- One of two runners on which a 27 kg (loaded) spraying drone lands.
- Datum: middle of the runner, on its axis.
- Two legs stand on it, 65 mm either side of the datum. Each is joined by a split fitting, 38 mm long with an 18 mm bore, and one M3 bolt that crosses the runner's axis at 20 degrees from level.
- A foam sleeve, 175 mm long with a 17 mm bore, is pushed on at each end. The sleeves' outer ends lie 260 mm from the datum, and they alone touch the ground.
- Worst case: the whole weight, 265 N, on one sleeve.
- Wet stubble, mud and pesticide; low mass matters.
- 6,000 a year.

Fitting and foam both suit a plain round bar of 18 mm, so a standard tube does the job without tooling. I take 6061-T6 with a 1.5 mm wall, sawn to length, cross-drilled in a jig and anodised against mud and spray.

The whole weight comes on one sleeve when the drone lands tilted, and then on the sleeve's outer end. There 265 N acts 195 mm from the leg's axis, which makes 52 N m. Over a section modulus of 296 mm³ that is 174 MPa, against a yield strength of about 276 MPa. The margin, a factor of 1.6, is for landing shocks; a harder blow on the sleeve's end bends the tube for good.

The tube is 516 mm long, so each end stops 2 mm inside its foam sleeve and no metal edge meets the ground. The two 3.2 mm bolt holes are at ±65 mm. They run at 20 degrees from level and open near the neutral axis for landing loads, so they cost little strength.

The model, in OpenSCAD:

```openscad
// Skid. X runs along it from its middle; Y runs along the bolts, 20 degrees from level.

$fn = 96;

SKID_LENGTH = 520;
SKID_HALF = SKID_LENGTH / 2 - 2;
LEG_X = 65;
LEG_D = 18;
LEG_WALL = 1.5;
BOLT_HOLE_D = 3.2;
eps = 0.1;

module sleeve(outside, bore, length) {
    difference() {
        cylinder(d = outside, h = length, center = true);
        cylinder(d = bore, h = length + 2 * eps, center = true);
    }
}

difference() {
    rotate([0, 90, 0])
        sleeve(LEG_D, LEG_D - 2 * LEG_WALL, 2 * SKID_HALF);
    for (x = [-LEG_X, LEG_X])
        translate([x, 0, 0])
            rotate([90, 0, 0])
                cylinder(d = BOLT_HOLE_D, h = LEG_D + 2 * eps, center = true);
}
```
